This piece joins the robot's shoulder housing to its elbow housing, with the power and data wires running inside. The two housing mouths face each other, 126.65 mm apart. The shoulder's socket is 81 mm in bore and 10 mm deep, with ten radial M4 screws 5.6 mm behind its mouth. The elbow's is 68 mm and 8 mm deep, with eight M3 at 4.6 mm. Each has a notch for a 3 mm radial pin, 2 mm behind the mouth, which sets the angle. The two notches lie in line along the arm, each midway between two screws. In the bottom corner of each socket lies a greased O-ring of 1 mm cord, which the piece must squeeze to keep water out.

The housings are 90 and 75 mm across. On each, a rubber band reaches 0.35 mm over the seam and needs a shoulder of the housing's full diameter to press on. The joint puts up to 56 N m of bending through the piece, and any flex shows at the fingers. 1,500 a year.

Everything here is round and on one axis, so it is turned from 6061-T6, which also makes both spigots true to each other.

The middle is 66 mm across with a 3 mm wall. At 56 N m that is 6 MPa, so strength is no issue; stiffness is. The same moment tilts one end against the other by about 0.35 mrad, and half the wall would nearly double that.

The ends flare to 90 and 75 mm to give the bands their shoulders. The spigots have 0.08 mm play in their sockets. At the shoulder end the bore opens to 70 mm, which leaves 5.5 mm of wall for the M4 threads. At the elbow end the plain 60 mm bore leaves 4 mm for the M3. A radial hole in each spigot takes its pin. The 1.1 mm chamfer on each spigot's tip squeezes the O-ring into its corner by about a sixth, from 1 mm to 0.84 mm. The holes for the screws and the pin run through into the bore, which would let water round the O-ring, so the screws go in with sealing thread lock and the pin is a press fit.

The model, in build123d:

```python
"""Upper arm tube."""

from types import SimpleNamespace
from build123d import *

UPPER_ARM = 243.65
JOINT_SIZES = dict(
    name=("Large", "Medium", "Small"),
    r=(45, 37.5, 32),  # barrel and port
    end=(55, 44.5, 43.5),  # centre to the barrel's output end
    port=(64, 53, 41),  # centre to the port's mouth
    band=(10, 8, 8),  # width of the seam band, and depth of the socket under it
    spigot=(81, 68, 57),
    seam_m=(4, 3, 3), seam_length=(10, 8, 8), seam_n=(10, 8, 6), seam_head=(7.5, 5.6, 5.6), screw_in=(5.6, 4.6, 4.6),  # radial DIN 965 screws under the band
    rim=(28, 22.5, 25), slant=(21, 23, 15),  # the lid's seat: height on the axis, and slope
    crown=(54, 49, 44), shoulder=(9, 9, 7), lid_wall=(2, 2, 1.6),
    post_r=(36, 29, 25), post_m=(3, 3, 2.5), post_af=(5.5, 5.5, 4.5),  # the three columns of standoffs
    middle_post=(15, 13, 12), top_post=(10, 6, 5), lid_screw=(8, 6, 5),
    room=(41.5, 35, 29.5), board_r=(40, 34, 28.5), plate_r=(23, 20, 15.5),
    gear_size=(17, 14, 11), gear_d=(80, 70, 59), gear_length=(26.5, 23.5, 20), gear_front=(-55, -44, -43),  # size 11 is to order: the stock unit is 62 across
    teeth_d=(43.2, 35.6, 28), spline_d=(60, 50, 42), spline_w=(6.5, 6, 5), race_d=(66, 56, 47),
    gear_m=(3, 3, 2.5), gear_n=(12, 8, 8), gear_circle=(74, 64, 53.5), gear_screw=(25, 20, 16),
    output_circle=(54, 44, 36), output_screw=(16, 16, 12), web=(5, 5, 4),
    motor_d=(60, 50, 40), stack=(13, 10, 12), coil=(4, 4, 3.5), gap_d=(43, 35, 26), rotor_bore=(33, 26, 17),
    bearing=(6804, 6802, 6801), shaft=(20, 15, 12), bearing_d=(32, 24, 21), bearing_w=(7, 5, 5), inner_ring=(23.8, 17.9, 14.9),
    seal_d=(28, 21, 18), seal_w=(4, 3, 3), shaft_bore=(14, 11, 9), tube_d=(10, 10, 8), tube_bore=(7, 7, 6),
    hub_press=(0.06, 0.05, 0.04),  # the aluminium encoder hub stays tight on its hot steel shaft
    star_r=(19, 15, 12), lead_hole=(6, 5, 5), plug_r=(33, 27, 23.5),
    motor_nm=(0.65, 0.32, 0.15), amps=(4.2, 2, 1.9),
    track_d=(68, 58, 48),  # the output flange's collar, on which the main seal runs
    # The brakes run dry. At a friction of 0.25 they slip at 66, 34 and 14 N m. At 0.2 and the loosest stack they hold 45, 23 and 9.5, where the loaded
    # arm asks 39, 20 and 7.5; at 0.3 and the tightest they slip at 86, 45 and 18, where the gears bear 110, 54 and 25 for a moment.
    washer_d=(31, 23, 18), spring_d=(25, 19, 16), brake_spring=(100, 70, 36),
    star_teeth=(6, 6, 3),  # at a wrist's 6,060 rpm a gap takes 2.5 ms to pass, and the pin drops 1.3 into it
    clip_t=(1.2, 1, 1), clip_groove=(19, 14.3, 11.5), clip_lug=(4, 3.6, 3.3), clip_back=(2.6, 2.2, 1.8), clip_hole=(2, 1.7, 1.7),  # DIN 471
    rated=(31, 10, 5), peak=(56, 28, 12), speed=(180, 180, 360),  # rated: the gear's, for its life at 2,000 rpm
)
LARGE, MEDIUM, SMALL = SIZES = [SimpleNamespace(**{key: row[k] for key, row in JOINT_SIZES.items()}) for k in range(3)]
ARM_TAIL = LARGE.tail = MEDIUM.tail = SimpleNamespace(name="Arm", bearing="6700-2Z", shaft=10, bearing_d=15, bearing_w=4, inner_ring=11.4, cup_d=17.5, neck=13)
SEAM_GAP, WEAR_RING, BAND_T, HEAD_SINK = 0.85, 0.5, 0.6, 0.25
BAND_REACH = SEAM_GAP - WEAR_RING
CLOCK_PIN = 3
CLOCK_LENGTH = 6
CLOCK_OUT = 2.5
CLOCK_IN = 2
SPIGOT_PLAY = 0.08
PIN_PRESS = 0.01
SEAM_CHAMFER = 1.4
UPPER_TUBE_D = 66
TUBE_WALL = 3
COLLAR = 3
SPIGOT_WALL = 5.5
DOWN = (Align.CENTER, Align.CENTER, Align.MAX)


def half_section(points):
    """Half of a turned piece, from (radius, z) or (radius, z, corner radius)."""
    with BuildSketch(Plane.XZ) as section:
        with BuildLine():
            Polyline(*[p[:2] for p in points], close=True)
        make_face()
        for r, z, corner in (p for p in points if len(p) > 2):
            fillet(section.vertices().sort_by_distance((r, z, 0))[0], corner)
    return section.sketch


FLIP = Rot(180, 0, 0)


def seam_screws(j, mouth):
    """The heads of a seam's radial screws. A mouth's z points out of its socket."""
    return [mouth * Rot(0, 0, (k + 0.5) * 360 / j.seam_n) * Pos(j.r - BAND_T - HEAD_SINK, 0, -j.screw_in) * Rot(0, 90, 0) for k in range(j.seam_n)]


def clock_pin(j, mouth):
    """The foot of the radial pin in a spigot. It lies on the mouth's x, in the socket's notch."""
    return mouth * Pos(j.spigot / 2 + CLOCK_OUT - CLOCK_LENGTH, 0, -CLOCK_IN) * Rot(0, 90, 0)


def turned(profile):
    outside, inside = profile
    return half_section(outside + inside[::-1])


UPPER_TUBE = (UPPER_TUBE_D, LARGE, MEDIUM, UPPER_ARM - LARGE.port - MEDIUM.port)


def tube_profile(d, first, second, length):
    def end(j):
        r, bore, flare = (j.spigot - SPIGOT_PLAY) / 2, d / 2 - TUBE_WALL, j.r - d / 2
        tip, mouth = 0.3 - j.band, max(j.spigot / 2 - SPIGOT_WALL, bore)
        bevel = SEAM_CHAMFER - j.band - tip
        outside = [(r - bevel, tip), (r, tip + bevel), (r, 0), (j.r - BAND_T, 0), (j.r - BAND_T, BAND_REACH), (j.r, BAND_REACH), (j.r, COLLAR, 2), (d / 2, COLLAR + 1.2 * flare, 8)]
        return outside, [(mouth + 0.5, tip), (mouth, tip + 0.5)] + ([(mouth, COLLAR), (bore, COLLAR + 1.2 * (mouth - bore))] if mouth > bore else [])
    return [near + [(p[0], length - p[1], *p[2:]) for p in far[::-1]] for near, far in zip(end(first), end(second))]


def tube_mouths(d, first, second, length):
    return [(first, Pos()), (second, Pos(0, 0, length) * FLIP)]


sizes = UPPER_TUBE

with BuildPart() as tube:
    revolve(turned(tube_profile(*sizes)), Axis.Z)
    for j, mouth in tube_mouths(*sizes):
        with Locations(*seam_screws(j, mouth)):
            Cylinder(j.seam_m / 2, j.seam_length + 1, align=DOWN, mode=Mode.SUBTRACT)
        with Locations(clock_pin(j, mouth)):
            Cylinder((CLOCK_PIN - PIN_PRESS) / 2, 2 * CLOCK_LENGTH, mode=Mode.SUBTRACT)

result = tube.part
```
